- Panel for the plug-in connections of an inspection station, hanging under the top of its cart. Two per station, 24 a year.
- Carries four round connectors in a row: 16 mm neck, 20 mm flange or 19 mm hexagon in front, 19 mm hexagon nut behind. Plugs go in from the front by hand.
- The cart top has two M4 threads, 64 mm apart, 16 mm in front of the panel's back face.
- Frame rails hang 41 mm below the cart top and should hide the bracket.
- Along the row there is 84 mm free each side of the centre.
- Allow a 50 N tug on a lead.
- The screws are driven from below, if possible with the plugs in.

Twenty-four small panels with round holes suit laser cutting and a single bend. DC01 sheet of 1.9 mm folds without cracking at an inside radius of 1.9 mm. It is tumbled and zinc plated.

The height of 38 mm stays above the rails' lower edge. Connectors sit 22 mm below the cart top and 32 mm apart, in 16.2 mm holes. The nuts are about 22 mm over their corners, so 10 mm is left between them for a spanner. The row makes the panel 128 mm long, within the room.

The foot is 26 mm deep, and its two 4.5 mm holes lie midway between connectors. A key therefore reaches the screws from below, between the plugs.

A 50 N tug at 22 mm bends the fold: 1100 N·mm / (128 x 1.9² / 6) = 14 MPa. No side flanges are needed. Free corners are rounded to 3 mm for the hands that reach in.

The model, in build123d:

```python
"""Connector bracket, drawn upside down: its foot lies on z = 0, the cart top's underside, with Z pointing down, and the sockets face +X."""

import math
from collections import namedtuple
from build123d import *

UP, DOWN = (0, 0, 1), (0, 0, -1)
REAR = (1, 0, 0)
STANDING = (Align.CENTER, Align.CENTER, Align.MIN)
CLEARANCE = {3: 3.4, 4: 4.5, 5: 5.5, 6: 6.6, 8: 9, 10: 11}
DRILL_POINT = 118
LEAD_IN = 0.5
SHEET, SHEET_R = 1.9, 1.9
PANEL_L, PANEL_H, PANEL_FOOT, PANEL_CORNER, PANEL_SCREWS = 128, 38, 26, 3, [(16, -32), (16, 32)]
SOCKET_H = 22
SOCKET_PLACES = (48, 16, -16, -48)
SOCKET_HOLE = 16.2
Drilling = namedtuple("Drilling", "at way d depth blind thread length seat seat_depth fit", defaults=(False, 0, 0, 0, 0, False))


def facing(at, way, x_dir=None):
    return Plane(at, x_dir=x_dir, z_dir=way).location


def round_bar(d, z0, z1, mode=Mode.ADD):
    with Locations((0, 0, z0)):
        Cylinder(d / 2, z1 - z0, align=STANDING, mode=mode)


def bore(d, z0, z1):
    round_bar(d, z0, z1, Mode.SUBTRACT)


def lead_in(d):
    Cone(d / 2 + LEAD_IN, d / 2, LEAD_IN, align=STANDING, mode=Mode.SUBTRACT)


def point_length(d):
    return d / 2 / math.tan(math.radians(DRILL_POINT / 2))


def drill(holes):
    for hole in holes:
        with Locations(facing(hole.at, hole.way)):
            bore(hole.d, 0, hole.depth)
            if hole.blind:
                with Locations((0, 0, hole.depth)):
                    Cone(hole.d / 2, 0, point_length(hole.d), align=STANDING, mode=Mode.SUBTRACT)
            if hole.thread:
                bore(hole.thread, 0, hole.length)
            if hole.seat:
                bore(hole.seat, 0, hole.seat_depth)
            if hole.fit:
                lead_in(hole.d)
            if hole.fit and not hole.blind:
                with Locations(facing((0, 0, hole.depth), DOWN)):
                    lead_in(hole.d)


def channel(plane, width, height, radius):
    """The section of a U bent from sheet, its back on the plane's X axis."""
    with BuildSketch(plane) as section:
        with Locations((0, height)):
            RectangleRounded(width, 2 * height, radius + SHEET)
            RectangleRounded(width - 2 * SHEET, 2 * (height - SHEET), radius, mode=Mode.SUBTRACT)
        Rectangle(2 * width, 2 * height, mode=Mode.INTERSECT)
    return section.sketch


with BuildPart() as bracket:
    extrude(channel(Pos(X=2 * PANEL_FOOT) * Plane.XZ.location, 4 * PANEL_FOOT, PANEL_H, SHEET_R), PANEL_L / 2, both=True)
    split(bisect_by=Plane.YZ.offset(PANEL_FOOT), keep=Keep.BOTTOM)
    fillet(bracket.edges().filter_by(Axis.Z).group_by(Axis.X)[-1], PANEL_CORNER)
    fillet(bracket.edges().filter_by(Axis.X).group_by(Axis.Z)[-1], PANEL_CORNER)
    drill([*[Drilling((x, y, 0), UP, CLEARANCE[4], SHEET) for x, y in PANEL_SCREWS],
           *[Drilling((0, y, SOCKET_H), REAR, SOCKET_HOLE, SHEET) for y in SOCKET_PLACES]])

result = bracket.part
```
